Design the lid that closes a robot motor's connector room. It is removed whenever the motor is exchanged.

- Datum: motor axis, y up, x to the right as seen from the motor's output end; depth from the housing's joint face.
- Joint outline: 174 mm round with four flats 89 mm from the axis. The top flat runs from x = -52 to 38.5, and beside it a rib's corner stands out of the round at (53, 73.5). The others repeat both every 90°.
- Room below: 160 mm round, flat at y = -68, with a 16 mm boss at (81, 0).
- The lid rests on 1 mm washers over a sponge gasket.
- M5 button-head screws, 16 mm long, at (-44, 81), (-81, -44), (44, -81), (81, 44) and (81, 0).
- 4 mm dowels at (±82, 24) stand 4 mm out of the face.
- A 42 mm plastic cup on the axis also stands 4 mm out.
- Foundry dust, water jets, 105 °C.
- 2,000 a year.

The lid needs a flat rim for the gasket and a hollow for the cup. Both suit a gravity casting in A356, with 1 mm of stock milled off the joint face.

It is 8 mm high with a 4.5 mm deep hollow shaped like the room below. The cup enters 3 mm past the lid's joint face, so 1.5 mm stays free. The wall over the hollow is 3.5 mm. The top slopes down only outside 160 mm diameter, beyond the round of the hollow, so the slope does not thin that wall.

Five 11 mm counterbores leave 3 mm under each screw head. The outline is drawn 0.3 mm inside that of the housing's front end. The housing's draft takes 1 mm off each side by the time it reaches the joint, so the lid overhangs it by 0.6 mm all round and covers the whole gasket. The lid's sides have 2° of draft. Two blind 4.2 mm holes, 3.8 mm deep, take the dowels' 3 mm ends. As the dowels lie above the axis, the lid seats one way only.

The model, in CadQuery:

```python
"""Rear cover. The motor's axis is z, toward its output end; z = 0 is the cover's own joint face, 1 mm behind the housing's."""

import math
import cadquery as cq

SIDE = 180
BARREL_D = 176  # the corners are relieved down to this, so that a key reaches the mounting screws
PLAIN_RIB, SCREW_RIB = 53, 54  # how far the ribs at the two ends of each flat reach from its middle; the channel cuts the second one down
RIB_R, RIB_ROOT_R = 5, 3
DOWEL_D = 4
DOWEL_PLAY = 0.1
CORE_DRAFT = 2
CLEARANCE = {4: 4.5, 5: 5.5, 6: 6.6, 8: 9}
CHANNEL_AT, CHANNEL_EDGE_R = (39.5, 74.5), 2  # the channel beside each flat, which clears a screw that holds the housing to the motor
CHAMBER_D = 160
CHAMBER_FLAT = 68
CAST_R = 2
COVER_STOCK = 1
COVER_H, COVER_EDGE_H, COVER_CROWN_D, COVER_TIP_D, COVER_WALL, COVER_DRAFT, COVER_INSET = 8, 3, 160, 208, 3.5, 2, 0.3
COVER_SCREW = 5
COVER_SEAT_D = 11
COVER_BOSS_D = 16
COVER_SCREW_AT, FIFTH_SCREW_AT = (-44, 81), (81, 0)
COVER_PIN_AT, COVER_PIN_HOLE = (82, 24), 3.8  # two dowels hold the gasket, and let the cover seat one way only
HALF = SIDE / 2


def polar(radius, degrees):
    return radius * math.cos(math.radians(degrees)), radius * math.sin(math.radians(degrees))


def turned_by(point, degrees):
    c, s = polar(1, degrees)
    return point[0] * c - point[1] * s, point[0] * s + point[1] * c


def pinwheel(point):
    return [turned_by(point, 90 * k) for k in range(4)]


COVER_SCREWS = [*pinwheel(COVER_SCREW_AT), FIFTH_SCREW_AT]
COVER_PINS = [(side * COVER_PIN_AT[0], COVER_PIN_AT[1]) for side in (1, -1)]


def disc(diameter, at=(0, 0)):
    return cq.Face.makeFromWires(cq.Wire.makeCircle(diameter / 2, cq.Vector(*at), cq.Vector(0, 0, 1)))


def polygon(points):
    return cq.Face.makeFromWires(cq.Wire.makePolygon([cq.Vector(*p) for p in points], close=True))


def half_section(points):
    """What is revolved about z, from (diameter, z) corners."""
    return cq.Workplane("XZ").polyline([(d / 2, z) for d, z in points]).close()


def near(vertices, points):
    return [v for v in vertices if any(math.dist(v.toTuple()[:2], p) < 0.01 for p in points)]


def barrel_corners(face):
    return [v for v in face.Vertices() if abs(math.hypot(*v.toTuple()[:2]) - BARREL_D / 2) < 0.01]


def rear_outline():
    """The outline of the housing's front end, before its draft: four flats round a barrel, with a channel beside each."""
    wall, floor = CHANNEL_AT
    flat = [(-PLAIN_RIB, 0), (SCREW_RIB, 0), (SCREW_RIB, floor), (wall, floor), (wall, HALF), (-PLAIN_RIB, HALF)]
    flats = [polygon([turned_by(p, 90 * k) for p in flat]) for k in range(4)]
    outline = disc(BARREL_D).fuse(*flats).clean().Faces()[0]
    outline = outline.fillet2D(RIB_ROOT_R, barrel_corners(outline))
    outline = outline.fillet2D(RIB_R, near(outline.Vertices(), pinwheel((-PLAIN_RIB, HALF))))
    outline = outline.fillet2D(CHANNEL_EDGE_R, near(outline.Vertices(), pinwheel((wall, HALF)) + pinwheel((SCREW_RIB, floor))))
    return outline.outerWire()


SWING = 240


def chamber_outline():
    """The room for resolver and sockets, flat over the harness's entry."""
    below = polygon([(-HALF, -HALF), (HALF, -HALF), (HALF, -CHAMBER_FLAT), (-HALF, -CHAMBER_FLAT)])
    outline = disc(CHAMBER_D).cut(below, disc(COVER_BOSS_D, FIFTH_SCREW_AT)).Faces()[0]
    return outline.fillet2D(RIB_R, outline.Vertices()).outerWire()


def drafted(outline, depth, draft):
    """A solid from the top of the stock down, narrowing by the draft."""
    end = outline.offset2D(-depth * math.tan(math.radians(draft)), "intersection")[0]
    return cq.Workplane(
        obj=cq.Solid.makeLoft(
            [
                outline.moved(cq.Location((0, 0, COVER_STOCK))),
                end.moved(cq.Location((0, 0, COVER_STOCK - depth))),
            ]
        )
    )


def cover_casting():
    crown = half_section(
        [(COVER_CROWN_D, -COVER_H), (COVER_TIP_D, -COVER_EDGE_H), (SWING, -COVER_EDGE_H), (SWING, -COVER_H)]
    ).revolve(360, (0, 0, 0), (0, 1, 0))
    return (
        drafted(rear_outline().offset2D(-COVER_INSET)[0], COVER_H + COVER_STOCK, COVER_DRAFT)
        .cut(crown)
        .cut(drafted(chamber_outline(), COVER_H + COVER_STOCK - COVER_WALL, 2 * CORE_DRAFT))
        .faces("|Z")
        .faces("<Z[1]")
        .edges()
        .fillet(CAST_R)
    )


stock = cq.Workplane("XY").box(2 * SIDE, 2 * SIDE, 2 * COVER_STOCK, centered=(True, True, False))
screw_holes = cq.Workplane("XY").pushPoints(COVER_SCREWS).circle(CLEARANCE[COVER_SCREW] / 2).extrude(-COVER_H)
screw_seats = (
    cq.Workplane("XY", origin=(0, 0, -COVER_H))
    .pushPoints(COVER_SCREWS)
    .circle(COVER_SEAT_D / 2)
    .extrude(COVER_H - COVER_EDGE_H)
)
pin_holes = cq.Workplane("XY").pushPoints(COVER_PINS).circle((DOWEL_D + 2 * DOWEL_PLAY) / 2).extrude(-COVER_PIN_HOLE)

result = cover_casting().cut(stock).cut(screw_holes).cut(screw_seats).cut(pin_holes)
```
